A rover's gripper hand tilts about a crosswise axis ahead of the chassis. This piece holds the servo and the hand's far pivot. Datum: the axis at the rover's middle; x forward, y left, z up, mm.
- Chassis wall at x -16, with a 40 x 21 window on the datum and M3 nuts at y ±36, z ±7.
- Servo, shaft on the axis, pointing right and ending at y -24.8: case from x -30.3 to 10.1, 20 high, y -19.4 to 17.3. Its rear end stands back through the window. Servo and piece are joined at the bench. Its front ear rests at y -9.4, with holes at x 14.65, z ±5. Its lead leaves the front end at y 13.
- The hand's left cheek turns on a bush that an M3 screw on the axis clamps against a face at y 25.
- The cheeks, at y ±26 to ±27.5, sweep 11 round the axis. Within 4 of the wall they stay 16 above the axis. Between them, the hand comes within 21.
- Stalled servo: 1 N m. 100 a year.

The servo slides in from behind before the base goes on the wall, so the base is a flange with a sleeve on it. The sleeve has 3 mm walls and 0.25 mm of play on each side of the case. A rounded nose of 20.3 mm radius stays inside the hand's 21 mm.

A bar 8 mm deep crosses the sleeve's front and carries the servo's front ear on two heat-set inserts. Beside it the walls are cut back, so the lead can leave. The sleeve's left end is closed by 7.4 mm of solid material, with a third insert on the axis for the pivot screw.

The flange is 84 x 29 mm. At 4 mm thick it leaves the cheeks 1 mm, and its top edge at 14.5 mm stays below their path. A stalled servo loads each row of wall screws with 1,000 / 14 = 71 N.

It is printed solid in PETG, standing on its flange, with supports under the bar only.

The part in build123d (millimetres):

```python
"""Wrist base. A flange and a sleeve that the wrist servo slides into from behind. Its origin is on the wrist axis."""

from build123d import *

DOWN = (Align.CENTER, Align.CENTER, Align.MAX)
CUT = Mode.SUBTRACT
SIDES = (-1, 1)  # right, left
CORNERS = [(end, side) for end in (-1, 1) for side in SIDES]  # the signs of a rectangle's four corners
SHEET = 1.5
M3_CLEAR = 3.4
INSERT_HOLE = 4
BOX_L = 248
SERVO_L = 40.4
SERVO_W = 20
SERVO_UP = 10
SERVO_DOWN = 26.7
SERVO_AXIS = 10.1
SERVO_HOLE_X = 49.5
SERVO_HOLE_Y = 10
SPLINE_TOP = 15.4
SERVO_MID = SERVO_AXIS - SERVO_L / 2
SERVO_HOLES = [(SERVO_MID + a * SERVO_HOLE_X / 2, b * SERVO_HOLE_Y / 2) for a, b in CORNERS]
HORN_TOP = 16.6
WRIST_X = 140
CHEEK_Y = 26
EAR_Y = HORN_TOP - CHEEK_Y  # seat of the wrist servo's ears
BASE_W, BASE_H, BASE_T, BASE_SCREW_Y, BASE_SCREW_Z = 84, 29, 4, 36, 7
BASE_WALL, BASE_R, BASE_PLAY, BASE_PILLAR, BASE_CHEEK = 3, 20.3, 0.25, 8, 15
BASE_SCREWS = [(side * BASE_SCREW_Y, level * BASE_SCREW_Z) for level, side in CORNERS]
PLAY = 0.2
LONG_BUSH = 2 * SHEET + 3 * PLAY
WRIST_BUSH_Y = CHEEK_Y + (SHEET - LONG_BUSH) / 2  # the left cheek floats 1 each way; the servo locates the hand


def seat(origin, z=(0, 0, 1), x=None):
    """The place of a piece whose z axis points along z."""
    return Plane(origin=origin, z_dir=z, x_dir=x).location


wall, room = BOX_L / 2 - WRIST_X, SERVO_W + 2 * BASE_PLAY
floor, pivot = EAR_Y + SERVO_DOWN + BASE_PLAY, WRIST_BUSH_Y
with BuildPart() as base:
    with BuildSketch(Plane.XZ.offset(-pivot)):
        with Locations((wall, 0)):
            Rectangle(2 * BASE_R, room + 2 * BASE_WALL, align=(Align.MIN, Align.CENTER))
        with BuildSketch(mode=Mode.INTERSECT):
            Circle(BASE_R)
            Rectangle(2 * BASE_R, 2 * BASE_R, align=(Align.MAX, Align.CENTER))
    extrude(amount=pivot - EAR_Y + SERVO_UP)
    with BuildSketch(Plane.YZ.offset(wall)):
        RectangleRounded(BASE_W, BASE_H, 3)
        with Locations(BASE_SCREWS):
            Circle(M3_CLEAR / 2, mode=CUT)
    extrude(amount=BASE_T)
    with BuildSketch(Plane.XY):
        out = EAR_Y - SPLINE_TOP - 0.5
        Polygon((wall, out), (BASE_R, out), (BASE_R, EAR_Y), (SERVO_AXIS + BASE_PLAY, EAR_Y), (SERVO_AXIS + BASE_PLAY, EAR_Y + BASE_PILLAR),
                (BASE_R, EAR_Y + BASE_PILLAR), (BASE_R, floor), (wall, floor), align=None)
    extrude(amount=room / 2, both=True, mode=CUT)
    with BuildSketch(Plane.XY):  # the walls above and below the case end square, short of the nose
        for y0, y1 in ((EAR_Y - SERVO_UP, EAR_Y), (EAR_Y + BASE_PILLAR, floor)):
            with Locations((BASE_CHEEK, y0)):
                Rectangle(BASE_R, y1 - y0, align=(Align.MIN, Align.MIN))
    extrude(amount=BASE_H, both=True, mode=CUT)
    with Locations((SERVO_AXIS + BASE_PLAY, floor)):
        Box(BASE_R, BASE_PILLAR, BASE_H, align=(Align.MIN, Align.MAX, Align.CENTER), mode=CUT)  # way for the servo's lead
    with Locations([seat((x, EAR_Y, z), (0, -1, 0)) for x, z in SERVO_HOLES[2:]]):
        Cylinder(INSERT_HOLE / 2, BASE_PILLAR, align=DOWN, mode=CUT)
    with Locations(seat((0, pivot, 0), (0, 1, 0))):
        Cylinder(INSERT_HOLE / 2, pivot - floor, align=DOWN, mode=CUT)

result = base.part
```
